Brake dust must not reach the winding of our servo motor. Design a cover for the rear coil heads and their circuit board. Datum: the stator core's rear face; distances run rearward.

- Core: 85.09 mm outside, 48 mm bore. It is shrunk into its housing with the cover on, so nothing may stand past its outline.
- On the core lies a plastic ring 81.6 mm across and 2.4 thick, with twelve separate inner cheeks, each 8 mm wide and up to 7.0 mm, from radius 24.9. Between them the coil heads lie open to the bore.
- Board: 80 mm outside, 50.8 mm bore, from 9.0 to 10.6 mm. Soldered ends reach 11.2 mm.
- The brake's screw heads begin at 12.95 mm.
- Three sleeved wires of 2.4 mm leave at radius 38, at -9, 0 and 9 degrees; a sensor's two 1.3 mm wires, side by side along the circumference and 2.7 mm across, at 180 degrees.
- A 47 mm magnet rotor is passed through at assembly.

The winding reaches 130 C and is varnished with the cover on. 8,000 a year.

Only 1.75 mm lies between the solder ends and the brake's screws. A floor of 1.1 mm with 0.2 mm under it puts the back at 12.5 mm and leaves 0.45 mm to the screws. I mould it in PPS-GF40, which fills such a wall and stands 130 C. The wall is even but for the skirt's thinner front, with corners of R0.6 inside and R1.7 outside.

The rim is 84.2 mm across and rests on the core. Its 82 mm inside fits over the plastic ring with 0.2 mm of play all round, so the cap can't reach past the core's outline.

A skirt runs forward through the board's bore and on to 0.2 mm from the core. If it stopped behind the inner cheeks, dust in the bore would reach the coil heads through the twelve gaps between the cheeks, each about 5 mm wide. Now dust in the bore is left only the 0.2 mm and the narrow mouths of the core's slots. To pass the cheeks the skirt steps in 0.2 mm behind them, to 49.2 mm outside and 49.1 mm at its end. That leaves it a 0.7 mm wall and 0.3 mm to the cheeks, more than the cap's 0.2 mm of play on the ring. Its bore is 47.7 mm at the core and widens by 0.2 mm rearward, to leave the mould. The magnet rotor has 0.35 mm at the narrow end against 0.5 mm in the core, so it meets plastic before steel, provided the cap is varnished within 0.15 mm of centre.

The three holes for the sleeved wires are 2.5 mm, close round their sleeves to keep dust out. The sensor's two wires leave through a slot of 2.9 x 1.5 mm, its length along the circumference, with 0.1 mm all round the pair. They would fill only a third of a round 3.2 mm hole.

The part in OpenSCAD (millimetres):

```openscad
// Winding cap. It shuts board, solder joints and coil heads off from the brake and its dust. Its bore guides the rotor clear of the teeth.
// The core's rear face lies at z = 86.4, and rearward is -z.

$fn = 180;
eps = 0.01;

STACK_Z = 86.4;
WIRE_R = 38;
PHASE_ANGLES = [-9, 0, 9];  // where the wires leave the stator
SLEEVE_OD = 2.4;
SENSOR_ANGLE = 180;
// the winding cap
SHROUD_Z = 73.9;
SHROUD_T = 1.1;
SHROUD_OD = 84.2;
SHROUD_BORE = 47.7;
// its skirt steps in at SKIRT_Z, to pass the bobbin ring's cheeks
SKIRT_Z = 79.2;
SKIRT_END = STACK_Z - 0.2;
SKIRT_OD = 49.1;
SENSOR_SLOT = [2.9, 1.5];  // close round the sensor's two wires, side by side
SHROUD_ROUND = 0.6;  // its inside corners; the outside ones are a wall larger

rim = SHROUD_OD / 2;
bore = SHROUD_BORE / 2;

function unit(v) = v / norm(v);

// The arc of radius r that rounds corner p, on the way from a to b.
function rounded(a, p, b, r, steps = 10) =
    let (
        u = unit(a - p),
        v = unit(b - p),
        half = acos(u * v) / 2,
        centre = p + unit(u + v) * r / sin(half),
        from = p + u * r / tan(half) - centre,
        start = atan2(from[1], from[0]),
        sweep = sign(cross(-u, v)) * (180 - 2 * half)
    )
    [for (i = [0:steps])
        let (angle = start + sweep * i / steps)
        centre + r * [cos(angle), sin(angle)]];

// The room in the winding cap, for the board and the coil heads, as a half section of (radius, z).
module shroud_room() {
    wall = rim - SHROUD_T;
    skirt = bore + SHROUD_T;
    floor_z = SHROUD_Z + SHROUD_T;

    wall_top = [wall, STACK_Z];
    wall_foot = [wall - 0.15, floor_z];
    skirt_foot = [skirt + 0.05, floor_z];
    skirt_step = [skirt, SKIRT_Z];

    polygon(concat(
        [[0, STACK_Z + eps], [wall, STACK_Z + eps], wall_top],
        rounded(wall_top, wall_foot, skirt_foot, SHROUD_ROUND),
        rounded(wall_foot, skirt_foot, skirt_step, SHROUD_ROUND),
        [skirt_step, [SKIRT_OD / 2 + 0.05, SKIRT_Z], [SKIRT_OD / 2, SKIRT_END], [0, SKIRT_END]]
    ));
}

// The outside of the cap, as a half section of (radius, z).
module shroud_outline() {
    bore_top = [bore, STACK_Z];
    bore_foot = [bore + 0.12, SHROUD_Z];
    rim_foot = [rim - 0.15, SHROUD_Z];
    rim_top = [rim, STACK_Z];

    polygon(concat(
        [bore_top],
        rounded(bore_top, bore_foot, rim_foot, SHROUD_ROUND + SHROUD_T),
        rounded(bore_foot, rim_foot, rim_top, SHROUD_ROUND + SHROUD_T),
        [rim_top]
    ));
}

module wire_holes() {
    for (angle = PHASE_ANGLES)
        rotate(angle)
            translate([WIRE_R, 0])
                circle(SLEEVE_OD / 2 + 0.05, $fn = 96);

    rotate(SENSOR_ANGLE)
        translate([WIRE_R, 0])
            hull()
                for (side = [-1, 1])
                    translate([0, side * (SENSOR_SLOT[0] - SENSOR_SLOT[1]) / 2])
                        circle(d = SENSOR_SLOT[1], $fn = 96);
}

difference() {
    rotate_extrude()
        difference() {
            shroud_outline();
            shroud_room();
        }
    translate([0, 0, SHROUD_Z - eps])
        linear_extrude(SHROUD_T + 2 * eps)
            wire_holes();
}
```
